If a robot's lifting shaft overruns downward, a ring at its upper end has to stop it against the nut below.

The shaft is 16 mm, hardened, and may not be drilled. At the bottom of the working stroke its top end stands 27.5 mm above the nut's end face, which is 28 mm across. Leave at least 19 mm of overrun before contact, and don't stand above the shaft's end. The ring dips into a round opening 37 mm wide, so keep everything on it within 34 mm.

The worst push is the drive's peak of 390 N plus 42 N of load, at low speed. The ring must come off with a hand tool when the shaft is changed. It is in plain sight in a clean, dry cell. 4,000 a year.

A ring that grips by friction leaves the hardened shaft whole and comes off with one key. It is turned from stainless 303, which needs no coating where it shows and rubs.

The height is 7.5 mm: flush with the shaft's end, it leaves 27.5 - 7.5 = 20 mm of overrun. The outside is 30 mm, so it covers the nut's 28 mm face.

A 1.2 mm slit and one M3 screw close it. The screw crosses the slit 11 mm from the axis, which keeps its hole 1.3 mm clear of the shaft. A 6 mm notch sinks the head, which stays within 31 mm diameter.

With about 1.5 kN in the screw, each half presses on the shaft with some 3 kN. At a friction of 0.12 that holds 0.12 × 2 × 3,000 = 720 N against 432 N. This is an estimate, to be tested with a push-off load. The side opposite the slit has a flat.

CAD program (FreeCAD, mm):

```python
"""Upper collar."""

import FreeCAD as App
import Part
from FreeCAD import Vector

SHAFT_D = 16
COLLAR_D = 30
COLLAR_HIGH = 7.5
COLLAR_FLAT, COLLAR_SLIT, COLLAR_SCREW_X, COLLAR_SEAT, COLLAR_NOTCH = 14, 1.2, 11, 4, 6
CLEARANCE = {3: 3.4, 4: 4.5, 5: 5.5, 6: 6.6}
LEAD_IN = 0.4


def seat(shape, top, d, depth):
    """A bored seat with its lead-in."""
    bore = Part.makeCylinder(d / 2, depth, top - Vector(0, 0, depth))
    lead_in = Part.makeCone(d / 2, d / 2 + LEAD_IN, LEAD_IN, top - Vector(0, 0, LEAD_IN))
    return shape.cut(bore).cut(lead_in)


height = COLLAR_HIGH

ring = Part.makeCylinder(COLLAR_D / 2, height)
ring = seat(ring, Vector(0, 0, height), SHAFT_D, height)
ring = ring.cut(Part.makeBox(COLLAR_D, 2 * COLLAR_D, 3 * height,
                             Vector(-COLLAR_FLAT - COLLAR_D, -COLLAR_D, -height)))
ring = ring.cut(Part.makeBox(COLLAR_D, COLLAR_SLIT, height, Vector(0, -COLLAR_SLIT / 2, 0)))


def side(y):
    return Vector(COLLAR_SCREW_X, y, height / 2)


centre = side(-COLLAR_SEAT)
r = COLLAR_NOTCH / 2
low, high = centre - Vector(0, 0, r), centre + Vector(0, 0, r)
out = Vector(COLLAR_D / 2, 0, 0)
notch = Part.Wire([
    Part.Arc(high, centre - Vector(r, 0, 0), low).toShape(),
    Part.LineSegment(low, low + out).toShape(),
    Part.LineSegment(low + out, high + out).toShape(),
    Part.LineSegment(high + out, high).toShape(),
])
ring = ring.cut(Part.Face(notch).extrude(Vector(0, -COLLAR_D / 2, 0)))
ring = ring.cut(Part.makeCylinder(CLEARANCE[3] / 2, COLLAR_SEAT, centre, Vector(0, 1, 0)))
ring = ring.cut(Part.makeCylinder(3 / 2, COLLAR_D / 2, side(0), Vector(0, 1, 0)))

result = ring.removeSplitter()
Part.show(result)
```
